Part: one slat of a grill's folding side shelf. There are four to a shelf, so 120,000 a year.

The slats lie across two arms whose centrelines are 492 apart. Each arm has a flat top, 24 wide, and the slats are welded to it at a pitch of 80. The grill's rim is 21 above the arms' tops, and the shelf's surface should come close to it without standing higher.

Plates, tools and elbows rest here. The worst case is 100 N on the middle of a single slat. No sharp edge may face upward or outward, and rain must run off. When the shelf is folded down the slats hang on edge beside the legs.

A flat strip would sag, so the slat is a shallow tray turned upside down: 0.8 mm DC01, 516 × 53, with an 18 lip folded down on all four sides.

Under 100 N in the middle the bending moment is 100 × 492 / 4 = 12,300 N·mm. The section's 145 mm³ takes that at 85 MPa, and the slat sinks about 0.6.

The lips stand on the arms, which puts the surface 3 below the rim. The length reaches the arms' outer edges, so nothing overhangs. The end lips close the channel, and the lips' long cut edges point down. Slats 53 wide at a pitch of 80 leave gaps of 27 for water.

The corners are relieved by 2.5 so that the four folds do not meet, and they stay open. So at each corner two cut lip ends, 18 high and 0.8 thick, face outward, and with square edges they would miss the rule on sharp edges. The die therefore rounds the lips' free corners by 3, and the blank's cut edges are brushed to a radius of 0.3 before folding. The blank comes from a die and is folded on a brake; powder coat follows once the shelf is welded.

CAD program (FreeCAD, mm):

```python
"""Side slat, drawn upside down: its top face lies at z = 0 and its lips point up."""

import math

import FreeCAD as App
import Part
from FreeCAD import Vector

THIN = 0.8
SHEET = 1.0
BEND_R, RELIEF = 1, 2.5
RIVET_HEAD = 0.5
DEPTH = 540
LEG = 45
LEG_Y = DEPTH / 2 - SHEET - RIVET_HEAD - LEG / 2
TONGUE_W = 24
SIDE_SLAT_W = 53
SIDE_SLAT_H = 18
LIP_R = 3  # free corners of the lips; the blank's cut edges are also brushed to a radius of 0.3, which isn't drawn


def flange(t, edge, half_length, height):
    """Relieved flange folded up at a distance from the middle of the plate; BEND_R is the inside radius."""
    outside = BEND_R + t

    def point(x, z):
        return Vector(x, -half_length, z)

    def bend(start, end, radius):
        offset = radius * math.sqrt(0.5)
        middle = point(edge - outside + offset, outside - offset)
        return Part.Arc(start, middle, end).toShape()

    outer_start, outer_end = point(edge - outside, 0), point(edge, outside)
    inner_start, inner_end = point(edge - t, outside), point(edge - outside, t)
    profile = Part.Wire([
        Part.makeLine(point(edge - RELIEF, 0), outer_start),
        bend(outer_start, outer_end, outside),
        Part.makeLine(outer_end, point(edge, height)),
        Part.makeLine(point(edge, height), point(edge - t, height)),
        Part.makeLine(point(edge - t, height), inner_start),
        bend(inner_start, inner_end, BEND_R),
        Part.makeLine(inner_end, point(edge - RELIEF, t)),
        Part.makeLine(point(edge - RELIEF, t), point(edge - RELIEF, 0)),
    ])
    return Part.Face(profile).extrude(Vector(0, 2 * half_length, 0))


t = THIN
width = 2 * LEG_Y + TONGUE_W
depth = SIDE_SLAT_W
height = SIDE_SLAT_H

x, y = width / 2, depth / 2
end = flange(t, x, y - RELIEF, height)
side = flange(t, y, x - RELIEF, height)

origin, up = Vector(0, 0, 0), Vector(0, 0, 1)
plate = Part.makeBox(width - 2 * RELIEF, depth - 2 * RELIEF, t, Vector(RELIEF - x, RELIEF - y, 0))
slat = plate.multiFuse([
    end,
    end.rotated(origin, up, 180),
    side.rotated(origin, up, 90),
    side.rotated(origin, up, -90),
]).removeSplitter()

# The shortest edges of the lips' rims run through the sheet at the free corners
corners = [e for e in slat.Edges if e.CenterOfMass.z > height - 0.001 and e.Length < 2 * t]
result = slat.makeFillet(LIP_R, corners)
Part.show(result)
```
